- Holds one foot of a refrigeration unit above a thin sheet floor.
- Datum: the screw's axis, at the floor's upper face.
- The floor is 1.2 mm stainless 304 with a 9 hole on the axis.
- The unit's base plate is 2 thick with 9 holes on 270 × 340. An M8 × 12 screw comes from above.
- The unit weighs 13.5 kg and runs a compressor. Towing over kerbs trebles its weight: 100 N a foot, up or down.
- The screw must not reach the floor sheet.
- The machine room can get damp.
- Needed: 160 a year.

A 1.2 mm floor holds no thread, and a small round nut would work a shaking load into a ring of sheet only 20 across. A 36 × 36 pad spreads it over about four times that area and gives four straight edges to weld.

It is 12 thick. Through the 2 mm base plate the screw enters 10, more than its own diameter, and stops 2 short of the floor. The same 12 lifts the unit clear of damp.

The pad is laser-cut from 304 plate, the floor's own steel, with 4 mm corner radii, and tapped M8 right through.

CAD program (FreeCAD, mm):

```python
"""Weld pad M8."""

import FreeCAD as App
import Part
from FreeCAD import Vector

STAND_OFF = 8
PAD = 36
BOSSES = {6: (16, STAND_OFF), 8: (20, 12)}  # weld bosses by thread: diameter, length


def panel(x0, x1, y0, y1, radius):
    """A rectangle between limits, for sketches."""
    up = Vector(0, 0, 1)
    xa, xb = x0 + radius, x1 - radius
    ya, yb = y0 + radius, y1 - radius
    return Part.Face(Part.Wire([
        Part.makeLine(Vector(xa, y0, 0), Vector(xb, y0, 0)),
        Part.makeCircle(radius, Vector(xb, ya, 0), up, 270, 360),
        Part.makeLine(Vector(x1, ya, 0), Vector(x1, yb, 0)),
        Part.makeCircle(radius, Vector(xb, yb, 0), up, 0, 90),
        Part.makeLine(Vector(xb, y1, 0), Vector(xa, y1, 0)),
        Part.makeCircle(radius, Vector(xa, yb, 0), up, 90, 180),
        Part.makeLine(Vector(x0, yb, 0), Vector(x0, ya, 0)),
        Part.makeCircle(radius, Vector(xa, ya, 0), up, 180, 270),
    ]))


def plate(outline, thickness, holes=()):
    """A flat piece on z = 0; holes: (diameter, points)."""
    piece = outline.extrude(Vector(0, 0, thickness))
    for diameter, points in holes:
        for x, y in points:
            piece = piece.cut(Part.makeCylinder(diameter / 2, thickness, Vector(x, y, 0)))
    return piece


d = 8

result = plate(panel(-PAD / 2, PAD / 2, -PAD / 2, PAD / 2, 4), BOSSES[d][1], [(d, [(0, 0)])])
Part.show(result)
```
